Eight contact springs in a data socket need a firm root, so that their bending doesn't reach the solder joints on the circuit board behind. The springs are 0.35 mm thick and 1.2 mm wide at the root, with barbs 1.3 mm wide; they stand at 1.02 mm pitch, alternately 1.0 mm below and 2.8 mm above the socket's centre, and run straight for the last 1.5 mm ahead of the board. Each brings up to 15 N·mm, pressing its free end down. Other pins come through the board 5.6 mm above and below centre. The socket housing leaves a room 11.8 mm wide, with a floor 5.46 mm below centre and a wall 4.2 mm ahead of the board. The springs are soldered after they are fitted; V-0, 1,000,000 a year.

Soldering takes place right beside this part, so I choose PBT-GF30 V0, which is stiff and stands the heat better than polycarbonate. It is injection moulded, with all slots along the pull.

A plate 1.5 mm thick fills the straight length of the roots. Its slots are 1.22 x 0.33 mm, so a 0.35 mm spring is squeezed by 0.02 mm and its barbs bite about 0.04 mm on each side. The two rows leave 0.82 mm of plastic between neighbouring slots. The plate reaches from 2.2 mm below centre to 4.0 mm above, clear of the other pins.

Eight springs pressed down together would tip the plate forward on the board. Two cheeks, 1.35 mm thick, therefore run forward to 4.1 mm ahead of the board and stand on the housing's floor. Their front edges have 0.3 mm chamfers to lead them in.

The model, in OpenSCAD:

```openscad
// Carrier. The origin is in the middle of the socket's face; y runs back to the board, whose front is at 14, and z runs up.

$fn = 96;

DRAFT = 0.6;
PLAY = 0.1;
REAR = 13.4;
PITCH = 1.02;
PINS_X = [for (pin = [1:8]) (4.5 - pin) * PITCH];
STOP_BACK = 9.8;
BAY_FLOOR = -5.5;
CONTACT_T = 0.35;
ROOT_W = 1.2;
CARRIER_FRONT = 12.5;  // front of the plate that holds the contacts' roots
TAILS_Z = [-1.0, 2.8];
TAILS = [for (k = [0:len(PINS_X) - 1]) [PINS_X[k], TAILS_Z[k % 2]]];
BOARD_FRONT = 14.0;
CARRIER_W = 11.7;
CARRIER_RIM = 1.2;
CHEEK_X = 4.5;
CHEEK_CHAMFER = 0.3;
SQUEEZE = 0.02;
eps = 0.01;

function lean(height) = height * tan(DRAFT);

front = STOP_BACK + PLAY;
low = TAILS_Z[0] - CARRIER_RIM;
top = TAILS_Z[1] + CARRIER_RIM;
floor_z = BAY_FLOOR + lean(REAR - front);

// Box between two opposite corners
module block(from, to) {
    translate(from) cube(to - from);
}

module cheek() {
    c = CHEEK_CHAMFER;
    hull() {
        block([CHEEK_X, front + c, floor_z], [CARRIER_W / 2, CARRIER_FRONT, top]);
        block([CHEEK_X + c, front, floor_z + c], [CARRIER_W / 2 - c, CARRIER_FRONT, top - c]);
    }
}

// Two cheeks, which lead it into the front housing and stand on the floor there
module cheeks() {
    cheek();
    mirror([1, 0, 0]) cheek();
}

// The plate in which the contacts' roots are pressed; it takes their moment off the solder
module plate() {
    block([-CARRIER_W / 2, CARRIER_FRONT, low], [CARRIER_W / 2, BOARD_FRONT, top]);
}

module slots() {
    for (tail = TAILS)
        translate([tail[0], (CARRIER_FRONT + BOARD_FRONT) / 2, tail[1]])
            cube([ROOT_W + SQUEEZE, BOARD_FRONT - CARRIER_FRONT + 2 * eps, CONTACT_T - SQUEEZE], center = true);
}

difference() {
    union() {
        cheeks();
        plate();
    }
    slots();
}
```
